- Forms one wall of the passage in which ten guide vanes swing round a turbocharger's turbine wheel.
- Datum: turbine axis and the face towards the vanes; depths run away from them.
- Vanes: their ends sweep this face out to radius 39.5.
- Spacers: three, with 5 mm shoulders against the face and 3 mm tenons, at radius 39, at 78, 190 and 302°. They hold the disc to the vane ring.
- Turbine housing, iron: a 46 mm pilot inside, a wall at radius 43.5 outside, a floor at 4.5 mm depth. A 3 mm dowel at radius 33 and 20° rises from the floor to 2.5 mm depth and sets the angle.
- The disc heats before the housing and mustn't be pinched. Little gas should pass behind it.
- Gas at 830 °C and 2.5 bar, no lubrication; 20,000 a year.

The disc must stay flat, hot and dry while vanes may rub it. It is blanked from 316 stainless strip, ground on both faces and hard chromed against galling. But hard chrome softens from about 400 °C, so it won't guard the disc for long in gas at 830 °C. Before the disc is made, the chrome must give way to a sprayed coat of chromium carbide in nickel-chromium on the face towards the vanes, 0.1 mm thick after grinding and counted in the disc's 4 mm.

At 4 mm thick it hangs 0.5 mm above the housing's floor, and its 86 mm outside leaves 0.5 mm all round, so it can grow ahead of the iron. The 46.1 mm bore fits the pilot closely, which centres the disc and restricts the gas behind it. Stainless steel grows more than iron, so this fit loosens with heat rather than seizing.

Three 3.1 mm holes take the spacers' tenons. Their countersinks are on the back, where the tenons are riveted over below the surface. The dowel's hole is 3.4 mm across and blind, so that the face under the vanes stays whole.

The part in OpenSCAD (millimetres):

```openscad
// Cover disc. Its back is at z = 0, the face towards the vanes at z = 4.

$fn = 96;

SLIP = 0.1;
HOT_SOCKET = [3.4, 2.1];
CARTRIDGE_R = 43;
COVER_T = 4;
PILOT_R = 23;
SPACER_R = 39;
SPACERS = [78, 190, 302];
HOT_DOWEL_AT = [33, 20];
TENON_HOLE = 3.1;
RIVET_SINK = 5;
eps = 0.01;

function polar(r, angle) = [r * cos(angle), r * sin(angle)];

HOT_DOWEL = polar(HOT_DOWEL_AT[0], HOT_DOWEL_AT[1]);

// A drill with a conical tip, pointing up from z = 0.
module drilled(d, depth) {
    rotate_extrude()
        polygon([[0, -1], [d / 2, -1], [d / 2, depth], [0, depth + 0.3 * d]]);
}

// A through hole with a 90 degree countersink at z = 0.
module rivet_hole() {
    translate([0, 0, -1])
        cylinder(d = TENON_HOLE, h = COVER_T + 2);
    translate([0, 0, -eps])
        cylinder(r1 = RIVET_SINK / 2 + eps, r2 = 0, h = RIVET_SINK / 2 + eps);
}

difference() {
    linear_extrude(COVER_T)
        difference() {
            circle(CARTRIDGE_R, $fn = 288);
            circle(PILOT_R + SLIP / 2, $fn = 192);
        }

    for (a = SPACERS)
        translate(polar(SPACER_R, a))
            rivet_hole();

    translate(HOT_DOWEL)
        drilled(HOT_SOCKET[0], HOT_SOCKET[1]);
}
```
